Through this pulley a helicopter's 15 mm tubular mast gets up to 40 N m at 1,200 rpm, from a flanged 24-tooth pinion at 4,000 rpm and a 25 mm wide HTD 5M belt. From the belt's middle, the mast has a 6 mm cross hole 17.5 mm up, a 19 mm sleeve that carries 570 N of rotor lift to a bearing starts 24 mm up, and a 19 mm spacer ends 13.5 mm down. The wheel slides up the mast into its belt at assembly, has room for a radius of 66 mm, and above 21 mm must stay within a radius of 30 mm, where another belt passes; the yearly need is 300.

From 4,000 to 1,200 rpm takes 80 teeth, 126.2 mm across the tips. The pinion's flanges guide the belt, so this wheel has none and can slide up into it. The rim is 27 mm wide for the 25 mm belt.

A 6 mm bolt through hub and mast passes both torque and lift. Its two shear planes are 15 mm apart, so each sees 40 N m / 15 mm = 2.7 kN, or 94 MPa. Flats 26 mm apart on the hub seat its head and nut.

The 28 mm hub runs 37.5 mm, from the spacer to the sleeve, so lift goes straight from its end face into the sleeve. The rest is light: a 3 mm web with six 30 mm holes.

It is milled from a sawn 7075 disc, with the grooves drilled first and then milled to form.

The model, in FreeCAD:

```python
"""Main pulley. Origin: on the mast's axis at the hub's lower end, 13.5 below the belt's middle; z points up."""

import math
import FreeCAD as App
import Part
from FreeCAD import Vector

LEAD_IN = 0.4
MAIN_Z = 399
MAIN_TEETH = 80
HTD5 = dict(pitch=5, land=0.57, groove=3.2, depth=2.2, flare=6, tip=0.48)
SECOND_Z = 353
FACE = 27
PULLEY_HUB = 14
MAST_D = 15
PULLEY_BOLT_Z = 370.5
MAST_BOLT = 6
SLEEVE = 22
HUB_SIDE = 13
X, Y, Z = Vector(1, 0, 0), Vector(0, 1, 0), Vector(0, 0, 1)
SIDES = (-1, 1)


def polar(r, angle, z=0):
    return Vector(r * math.cos(math.radians(angle)), r * math.sin(math.radians(angle)), z)


def pitch_r(teeth, belt=HTD5):
    return teeth * belt["pitch"] / (2 * math.pi)


def tip_r(teeth, belt=HTD5):
    return round(pitch_r(teeth, belt) - belt["land"], 2)


def groove_r(teeth, belt=HTD5):
    return tip_r(teeth, belt) - belt["depth"] + belt["groove"] / 2


def groove_flank(teeth, belt=HTD5):
    """Half of the HTD groove on +x: its floor, where the round root meets the flared flank, and the start, middle and end of the tip's radius."""
    tip, radius, centre = tip_r(teeth, belt), belt["groove"] / 2, X * groove_r(teeth, belt)
    along, across = polar(1, belt["flare"]), polar(1, belt["flare"] + 90)
    foot = centre + across * (radius + belt["tip"])
    corner = foot + along * (math.sqrt((tip - belt["tip"]) ** 2 - foot.dot(across) ** 2) - foot.dot(along))
    outward = corner * (1 / corner.Length)
    halfway = outward - across
    middle = corner + halfway * (belt["tip"] / halfway.Length)
    return centre - X * radius, centre + across * radius, corner - across * belt["tip"], middle, outward * tip


def groove_edges(teeth, belt=HTD5):
    floor, *flank = groove_flank(teeth, belt)
    root, neck, middle, tip = flank
    far_root, far_neck, far_middle, far_tip = [Vector(p.x, -p.y, 0) for p in flank]
    return [Part.Arc(far_tip, far_middle, far_neck).toShape(),
            Part.LineSegment(far_neck, far_root).toShape(),
            Part.Arc(far_root, floor, root).toShape(),
            Part.LineSegment(root, neck).toShape(),
            Part.Arc(neck, middle, tip).toShape()]


def toothed_face(teeth, belt=HTD5):
    tip, step = groove_flank(teeth, belt)[-1], 360 / teeth
    next_tip = App.Rotation(Z, step).multVec(Vector(tip.x, -tip.y, 0))
    land = Part.Arc(tip, polar(tip.Length, step / 2), next_tip).toShape()
    edges = groove_edges(teeth, belt) + [land]
    return Part.Face(Part.Wire([edge.rotated(Vector(), Z, k * step) for k in range(teeth) for edge in edges]))


def webbed_wheel(teeth, face, hub, hub_l, hole_d):
    """Hub, pierced web and HTD 5M rim of a large pulley."""
    r = tip_r(teeth)
    wheel = toothed_face(teeth).extrude(Z * face)
    recess = face / 2 - 1.5
    for level in (0, face - recess):
        wheel = wheel.cut(Part.makeCylinder(r - 4.5, recess, Vector(0, 0, level)))
    for k in range(6):
        wheel = wheel.cut(Part.makeCylinder(hole_d / 2, face, polar(round(r / 2 + 5), k * 60)))
    return wheel.fuse(Part.makeCylinder(hub, hub_l)).removeSplitter()


MAIN_PULLEY_Z = SECOND_Z - FACE / 2

hub_l, bolt_z = MAIN_Z - SLEEVE - MAIN_PULLEY_Z, PULLEY_BOLT_Z - MAIN_PULLEY_Z
pulley = webbed_wheel(MAIN_TEETH, FACE, PULLEY_HUB, hub_l, 30)
seat_z = FACE / 2 + 1.5
for s in SIDES:
    low = min(s * HUB_SIDE, s * (PULLEY_HUB + 1))
    seat = Part.makeBox(2 * PULLEY_HUB, PULLEY_HUB + 1 - HUB_SIDE, hub_l - seat_z, Vector(-PULLEY_HUB, low, seat_z))
    pulley = pulley.cut(seat)  # seats of the cross bolt
pulley = pulley.cut(Part.makeCylinder(MAST_D / 2, hub_l))
pulley = pulley.cut(Part.makeCone(MAST_D / 2, MAST_D / 2 + LEAD_IN, LEAD_IN, Vector(0, 0, hub_l - LEAD_IN)))
pulley = pulley.cut(Part.makeCylinder(MAST_BOLT / 2, 2 * PULLEY_HUB, Vector(0, -PULLEY_HUB, bolt_z), Y))

result = pulley.removeSplitter()
Part.show(result)
```
